An X-ray C-arm needs a stand-off in two of its drives, and one part should serve both.

- Length between end faces: 89 mm. Both neighbours have an M12 hole on the post's axis.
- Use 1, four per machine: between two steel plates that hold a gear drive. Each post takes up to 4 kN sideways with the plates kept parallel. Shallow round seats will be cut in the plates to suit the post.
- Use 2, two per machine: fixed at one end only, to a 15 mm steel plate. A belt idler sits on the free end, on a hub of 26 mm diameter. Its belt pulls sideways 19 mm beyond that end, with 3.7 kN at rated torque and 5.9 kN at peak.
- In use 2 a gearbox side stands 44 mm from the axis. Beside one of the two posts the gearbox's motor comes closer: its side stands 21.5 mm from the axis, from 27 to 87 mm above the steel plate.
- Dry indoor air, under covers.
- 900 a year.

The idler sets the size, because there the post is a cantilever: 5.9 kN × 108 mm = 640 Nm at the foot. A tube of 40 mm with a 13.5 mm bore has a section modulus of 6,200 mm³, so bending gives 103 MPa, and the screw's preload adds 36 MPa on the pressed side. Steel C45, quenched and tempered, carries that with a factor of 2.7, and 24 mm stays free beside the gearbox. Beside its motor only 1.5 mm stays free, so the post cannot be made thicker there.

The foot joint is the weaker point. At 40 kN of preload an M12 screw keeps the whole face closed only up to 40,000 × 6,200 / 1,113 = 220 Nm. Beyond that one edge lifts. High-strength screws raise this only to about 360 Nm. The belt brings 3.7 kN × 108 mm = 400 Nm at rated torque and 640 Nm at peak, so with that screw alone the foot would gape in normal running, and the screw could tire and break. In the idler drive four M8 × 30 screws of class 10.9 therefore come through the steel plate into the post's own foot, on a 27 mm circle. Less their holes, the foot's section modulus over its area is 4,980 / 859 = 5.8 mm, and with 24 kN from each M8 screw the face stays closed up to (40,000 + 4 × 24,000) × 5.8 = 790 Nm. At peak its pressed edge then bears 136,000 / 859 + 640,000 / 4,980 = 287 MPa. S235 would yield there; C45 yields at 370 MPa, which leaves a factor of 1.3. The steel plate bears the same pressure, so it must be of S355, whose 355 MPa leave a factor of 1.2. Its designer is asked for that, and for four 9 mm holes on the same circle round each idler post's M12 hole. A foot flange of 70 mm would hold too, but in the gear drive a side wall stands 28 mm from the post's axis, and one part is to serve both. The idler's foot joint is still to be tested. In the gear drive the M8 threads stay empty. Between the parallel plates the bending is only 4 kN × 42.5 mm = 170 Nm, and the faces stay shut.

The post is turned from bar, with square end faces 89 mm apart, since they set the alignment. One end has a 0.5 mm chamfer that leads it into its seat. The other end is the foot, with the four M8 threads. It is zinc plated.

The part in CadQuery (millimetres):

```python
"""Long post."""

import cadquery as cq

CLEARANCE = {3: 3.4, 4: 4.5, 5: 5.5, 6: 6.6, 8: 9, 10: 11, 12: 13.5, 16: 17.5}  # ISO 273 medium
POST_D = 40
POST_L = 89
FOOT_SCREWS, FOOT_CIRCLE = 4, 27  # M8, through the idler's plate into the foot
FOOT_CORE, FOOT_DEPTH = 6.8, 21  # core holes, tapped M8 for 18 of their depth


post = (
    cq.Workplane("XY")
    .circle(POST_D / 2)
    .circle(CLEARANCE[12] / 2)
    .extrude(POST_L)
    .faces(">Z")
    .edges(cq.selectors.RadiusNthSelector(-1))
    .chamfer(0.5)
)

foot_holes = (
    cq.Workplane("XY")
    .polarArray(FOOT_CIRCLE / 2, 0, 360, FOOT_SCREWS)
    .circle(FOOT_CORE / 2)
    .extrude(FOOT_DEPTH)
)

result = post.cut(foot_holes)
```
